A driverless forklift needs the front and both flanks of its lower frame closed by one wall that takes knocks and carries side bumpers. Measure x from the centre line, y back from the cabinet front and z from the floor.

The wall runs from z = 60 to the cabinet floor at 545 and ends on a cross wall at y = 730. Above it the cabinet has a front of radius 1,900, corners of 170 and a half width of 713; the wall stays 8 inside that. A scanner at y = 75 looks out forward below z = 112, over 320 to each side. Bumper rails bolt on with M6 at y = 320 and 620, z = 130, and a 25 mm lead port lies at y = 360, z = 125. The right flank needs a service opening of at least 300 × 250. On the left, an air filter slides out at y = 351 to 425, z = 410 to 425. 60 are needed a year.

The wall must follow a bowed plan, hold screws and survive knocks. I cut it from 15 mm S235 plate by laser and roll it, which needs no dies. The outer radii become 1,892 on the front and 162 at the corners. Rolling the corner stretches the outer skin by about 7.5 / 154 = 5%, which mild steel takes cold.

At 15 mm an M6 hole has 2.5 diameters of thread, so rails and covers screw straight into the plate without nuts behind it.

The scanner's slot is open at the lower edge, up to z = 112, and spans 10° to each side of the bow's centre. The service opening on the right is 330 × 280 with 30 mm corners and six M6 threads around it. The filter's opening on the left is 120 × 100 with four, which leaves at least 21 mm around the cassette.

The model, in OpenSCAD:

```openscad
// Skirt.

$fn = 96;

BOW_R = 1900;
BOW_ANGLE = 17.5;
CORNER_R = 170;
PLAN_HALF = 713;
SKIRT_INSET = 8;
SKIRT_T = 15;
SKIRT_Z = 60;
DECK_Z = 545;
FRAME_HALF = PLAN_HALF - SKIRT_INSET;
SCAN_SLOT_ANGLE = 10;
SCAN_SLOT_Z = 112;
WALL_Y = 730;
HATCH_YS = [330, 660];  // the way to the drive unit, in the right flank
HATCH_ZS = [210, 490];
HATCH_LAP = 30;
FILTER_YS = [330, 450];  // the way to the fan's filter, in the left flank
FILTER_ZS = [370, 470];
SKIRT_RAIL_SCREWS = [[320, 130], [620, 130]];
LEAD_Z = 125;
BUMPER_LEAD_Y = 360;
LEAD_PORT_D = 25;

ARC_STEPS = 48;
eps = 0.1;

CORNER_X = PLAN_HALF - CORNER_R;
CORNER_Y = BOW_R - (BOW_R - CORNER_R) * cos(BOW_ANGLE)
    + (CORNER_X - (BOW_R - CORNER_R) * sin(BOW_ANGLE)) * tan(BOW_ANGLE);

HATCH_SCREWS = [
    for (y = [HATCH_YS[0] - HATCH_LAP / 2, HATCH_YS[1] + HATCH_LAP / 2],
         z = [HATCH_ZS[0], (HATCH_ZS[0] + HATCH_ZS[1]) / 2, HATCH_ZS[1]]) [y, z]
];
FILTER_SCREWS = [
    for (y = [FILTER_YS[0] - HATCH_LAP / 2, FILTER_YS[1] + HATCH_LAP / 2],
         z = FILTER_ZS) [y, z]
];

// Points on an arc about c, its angles measured from -y towards +x.
function arc(c, r, from, to) = [
    for (i = [0:ARC_STEPS])
        let (a = from + (to - from) * i / ARC_STEPS)
        [c[0] + r * sin(a), c[1] - r * cos(a)]
];

// The body seen from above, so far inside the cabinet's face, as far back as y = back.
module plan(inset, back) {
    right = concat(
        arc([0, BOW_R], BOW_R - inset, 0, BOW_ANGLE),
        arc([CORNER_X, CORNER_Y], CORNER_R - inset, BOW_ANGLE, 90),
        [[PLAN_HALF - inset, back]]
    );
    left = [for (i = [len(right) - 1:-1:1]) [-right[i][0], right[i][1]]];
    polygon(concat(right, left));
}

module panel(us, vs, radius) {
    offset(r = radius)
        offset(delta = -radius)
            translate([us[0], vs[0]])
                square([us[1] - us[0], vs[1] - vs[0]]);
}

module holes(points, d) {
    for (p = points)
        translate(p) circle(d = d);
}

// Takes a (y, z) profile through the flank on side s.
module through_flank(s) {
    translate([s * (FRAME_HALF - SKIRT_T / 2), 0, 0])
        rotate([90, 0, 90])
            linear_extrude(SKIRT_T + 2 * eps, center = true)
                children();
}

difference() {
    translate([0, 0, SKIRT_Z])
        linear_extrude(DECK_Z - SKIRT_Z)
            difference() {
                plan(SKIRT_INSET, WALL_Y);
                plan(SKIRT_INSET + SKIRT_T, WALL_Y + eps);
            }

    // scanner slot
    translate([0, 0, SKIRT_Z - eps])
        linear_extrude(SCAN_SLOT_Z - SKIRT_Z + eps)
            polygon([
                [0, BOW_R],
                [-BOW_R * tan(SCAN_SLOT_ANGLE), 0],
                [BOW_R * tan(SCAN_SLOT_ANGLE), 0]
            ]);

    // rail screws and bumper leads
    for (s = [-1, 1])
        through_flank(s) {
            holes(SKIRT_RAIL_SCREWS, 6);
            holes([[BUMPER_LEAD_Y, LEAD_Z]], LEAD_PORT_D);
        }

    // drive unit hatch
    through_flank(1) {
        panel(HATCH_YS, HATCH_ZS, 30);
        holes(HATCH_SCREWS, 6);
    }

    // filter hatch
    through_flank(-1) {
        panel(FILTER_YS, FILTER_ZS, 20);
        holes(FILTER_SCREWS, 6);
    }
}
```
